In a robot's base the drive motor hangs at a raised level, above a second belt. This part carries the motor and its belt's tensioner. Origin on the robot's axis, mm; heights from the base plate's top face.
- Three 20 mm standoffs on that plate, M4 threads beneath them in 6 mm of metal: (−130,11), (−88,−32), (−124,−62).
- Motor below, at (−122,−24): pilot 26, M4 threads on a 40 circle from 45°. Its pulley starts at height 26.
- Tensioner on top, also at height 26: one M5 screw from above at (−97.1,−57.9).
- Belt pull 100 N, doubled at the tensioner.
- Keep clear at this level: the other belt round (−92,20), radius 17, and round (−57,−99), radius 30; a surrounding band of radius 156.8.
- One per robot, 20 robots a year.

Standoffs at 20 mm and a mounting level at 26 mm leave exactly 6 mm for a flat plate. That is enough for 100 to 200 N over such short spans, so it is laser-cut from 6061-T6, then drilled and tapped on the mill.

The outline is a seven-sided patch round the three standoffs, with 7 mm corners. Its edge passes the other belt at (−92,20) with about 2 mm to spare, and the far corners stay inside the band.

The motor's pilot sits in a 26.2 mm hole. Its four screws are countersunk. The tensioner's M5 thread is cut straight into the plate, which gives it 6 mm of engagement and needs no nut that a spanner couldn't reach.

Over each standoff an 8 mm counterbore sinks the screw by 1 mm. An M4 × 30 then passes 5 mm of plate and 20 mm of standoff, and has 5 mm left for the thread below.

The model, in build123d:

```python
"""Motor plate. z = 0 is its underside, 20 mm above the base plate's top face."""

import math
from build123d import *

PLATE_T = 6
DRIVE_MOTOR = (-122, -24)
DRIVE_MOTOR_PCD = 40
DRIVE_IDLER = (-95, -60)
ECCENTRIC = 3
ECCENTRIC_ANGLE = 135
MOTOR_SPACERS, MOTOR_PLATE_SINK = [(-130, 11), (-88, -32), (-124, -62)], 1
CLEARANCE = {2: 2.4, 2.5: 2.9, 3: 3.4, 4: 4.5, 5: 5.5, 6: 6.6}
LOW = (Align.CENTER, Align.CENTER, Align.MIN)
CUT = Mode.SUBTRACT


def polar(r, angle):
    return r * math.cos(math.radians(angle)), r * math.sin(math.radians(angle))


def circle_of(pcd, count, first=45, about=(0, 0)):
    return [tuple(c + p for c, p in zip(about, polar(pcd / 2, first + 360 * k / count))) for k in range(count)]


def on_top(points, z):
    return [Pos(x, y, z) for x, y in points]


def rod(d, z0, z1, at=((0, 0),), mode=Mode.ADD):
    with Locations(*on_top(at, z0)):
        Cylinder(d / 2, z1 - z0, align=LOW, mode=mode)


def half_section(points):
    """A face in XZ through points (diameter, z)."""
    return Face(Wire.make_polygon([(d / 2, 0, z) for d, z in points]))


def sink(places, rows):
    """Round holes through rows (diameter, depth)."""
    rows = [(0, rows[0][1]), *rows] + [(0, rows[-1][1])] * bool(rows[-1][0])
    cutter = Solid.revolve(half_section([(d, -depth) for d, depth in rows]), 360, Axis.Z)
    with Locations(*places):
        add(cutter, mode=CUT)


def countersunk(places, d, depth):
    """For ISO 10642 heads."""
    sink(places, [(2.24 * d, 0), (CLEARANCE[d], (2.24 * d - CLEARANCE[d]) / 2), (CLEARANCE[d], depth)])


DRIVE_MOTOR_POINTS = circle_of(DRIVE_MOTOR_PCD, 4, about=DRIVE_MOTOR)
ECCENTRIC_SCREW = circle_of(2 * ECCENTRIC, 1, ECCENTRIC_ANGLE, DRIVE_IDLER)

with BuildPart() as plate:
    with BuildSketch():
        with BuildLine():
            Polyline((-152, -6), (-136, 19), (-98, 2), (-79, -28), (-84, -74), (-132, -72), (-152, -34), close=True)
        fillet(make_face().vertices(), 7)
    extrude(amount=PLATE_T)
    rod(26.2, 0, PLATE_T, [DRIVE_MOTOR], CUT)
    rod(5, 0, PLATE_T, ECCENTRIC_SCREW, CUT)
    countersunk(on_top(DRIVE_MOTOR_POINTS, PLATE_T), 4, PLATE_T)
    sink(on_top(MOTOR_SPACERS, PLATE_T), [(8, 0), (8, MOTOR_PLATE_SINK), (CLEARANCE[4], MOTOR_PLATE_SINK), (CLEARANCE[4], PLATE_T)])

result = plate.part
```
